Inside each hollow wheel of a steel-climbing crawler hangs an arc magnet, carried by an arm on the wheel's fixed shaft. This piece joins magnet to arm. Datum: the wheel's axis, and the arm's flat inner face.

- Arm: 73 mm wide, rim radius 72.5 mm; a step of radius 52.95 mm stands 5 mm from its face; two M4 screws come through at 20 mm either side, 54 mm below the axis.
- Magnet: inner radius 62 mm, outer radius 79.3 mm, 44 mm long, its end 4 mm from the arm's face; two M4 threads in that end, 28.3 mm either side and 60.7 mm below the axis.
- Pull: 470 N downward at the magnet's middle.
- Magnet and shoe come out together through a round mouth of 149 mm, raised 7.8 mm once the arm is off.
- No screw head may stand into the arm's face.
- Flooded with sea water; 450 a year.

The magnet hangs from one end, so its pull also tries to tip it: 470 N × 22 mm = 10.3 N m at its end face. A 4 mm cheek reaching out to radius 72.5 mm gives that face something to lean on, 11.8 mm below the screws. They then share about 880 N, or 440 N each, which is little for M4. Their heads are countersunk, so the arm lies flat over them.

A curved pilot, 12 mm long overall and 61.95 mm in radius, slips 8 mm inside the magnet's arc and sets its height before the screws go in. On the other side, the 53 mm inner radius fits round the arm's step, which locates it. The two threads for the arm are 8.5 mm deep in this thicker part.

The piece is milled from 6061, which is non-magnetic, and anodised. Cheek and arm share the same outer radius, 2 mm inside the mouth.

The model, in build123d:

```python
"""Magnet shoe. A curved pilot and a cheek that the holding magnet is screwed to.

The wheel's axis is z, and y points up. z = 0 is the pilot's free end; the arm's inner face lies at z = 12.
"""

import math
from build123d import *

def polar(r, angle, centre=(0, 0)):
    return centre[0] + r * math.cos(math.radians(angle)), centre[1] + r * math.sin(math.radians(angle))


def pairs(points):
    """Each point and its twin on the other side of x = 0."""
    return [(way * x, y) for x, y in points for way in (1, -1)]


WHEEL_BEARING_X = 139
WHEEL_BEARING = (12, 28, 8, 17.1)  # 6001
ARM_X = WHEEL_BEARING_X + WHEEL_BEARING[2]
ARM_HUB_T = 8
ARM_W = 73
ARM_R = 72.5
HOLD_X = 107
HOLD_L = 44
HOLD_IN_R = 62
SHOE_L, SHOE_IN_R, SHOE_SCREWS, HOLD_SCREWS = 12, 53, pairs([(20, -54)]), pairs([polar(67, -65)])
SHOE_CHEEK_T = ARM_X + ARM_HUB_T - HOLD_X - HOLD_L
INLET_THREAD_D = 20
PORT_D = 12
PORT_PITCH = 1
PITCH = {2: 0.4, 2.5: 0.45, 3: 0.5, 4: 0.7, 5: 0.8, 6: 1, PORT_D: PORT_PITCH, INLET_THREAD_D: 1.5}
CLEAR = {2: 2.4, 2.5: 2.9, 3: 3.4, 4: 4.5, 5: 5.5, 6: 6.6}
THREAD_DEPTH = {"hull": 11.5, "dowel": 6, "plate": 7.5, "window": 6, "bezel": 5, "pivot": 10, "rail": 7, "strap": 5, "tray": 8.5, "housing": 6, "post": 8.5,
                "disc": 6.5, "shoe": 8.5, "caster": 9, "bracket": 7.5, "tail": 6}


def level(z):
    return Plane.XY.offset(z)


def turned(points):
    """A solid about z through corners (diameter, z); a third number chamfers the corner, or rounds it if it is negative."""
    with BuildPart() as p:
        with BuildSketch(Plane.XZ) as s:
            Polygon(*[(d / 2, z) for d, z, *_ in points], align=None)
            for d, z, *edge in points:
                if edge:
                    corner = s.vertices().sort_by_distance((d / 2, z, 0))[0]
                    chamfer(corner, edge[0]) if edge[0] > 0 else fillet(corner, -edge[0])
        revolve(axis=Axis.Z)
    return p.part


def drilled(plane, points, d, depth, sink=0):
    """Plain holes into a face, countersunk to the diameter sink."""
    hole = turned([(0, 0), (0, -depth), (d, -depth), *([(d, (d - sink) / 2), (sink, 0)] if sink else [(d, 0)])])
    return [plane * Pos(x, y) * hole for x, y in points]


def tapped(plane, points, d, depth):
    """Blind threads into a face, with the tap drill's end below them."""
    core, deep = d - PITCH[d], depth + 1.5 * PITCH[d] + 0.3
    hole = turned([(0, 0), (0, -deep - 0.18 * core), (core, -deep), (core, -depth), (d, -depth), (d, 0)])
    return [plane * Pos(x, y) * hole for x, y in points]


def countersunk(plane, points, d, depth):
    """Holes for ISO 10642 screws."""
    return drilled(plane, points, CLEAR[d], depth, 2.24 * d)


def arc_outline(inner, outer):
    with BuildSketch() as s:
        Rectangle(ARM_W, outer, align=(Align.CENTER, Align.MAX))
        Circle(outer, mode=Mode.INTERSECT)
        Circle(inner, mode=Mode.SUBTRACT)
    return s.sketch.face()


with BuildPart() as p:
    extrude(arc_outline(SHOE_IN_R, HOLD_IN_R - 0.05), amount=SHOE_L, dir=(0, 0, 1))
    extrude(Pos(0, 0, SHOE_L) * arc_outline(SHOE_IN_R, ARM_R), amount=SHOE_CHEEK_T, dir=(0, 0, -1))
    add(countersunk(level(SHOE_L), HOLD_SCREWS, 4, SHOE_CHEEK_T), mode=Mode.SUBTRACT)
    add(tapped(level(SHOE_L), SHOE_SCREWS, 4, THREAD_DEPTH["shoe"]), mode=Mode.SUBTRACT)

result = p.part
```
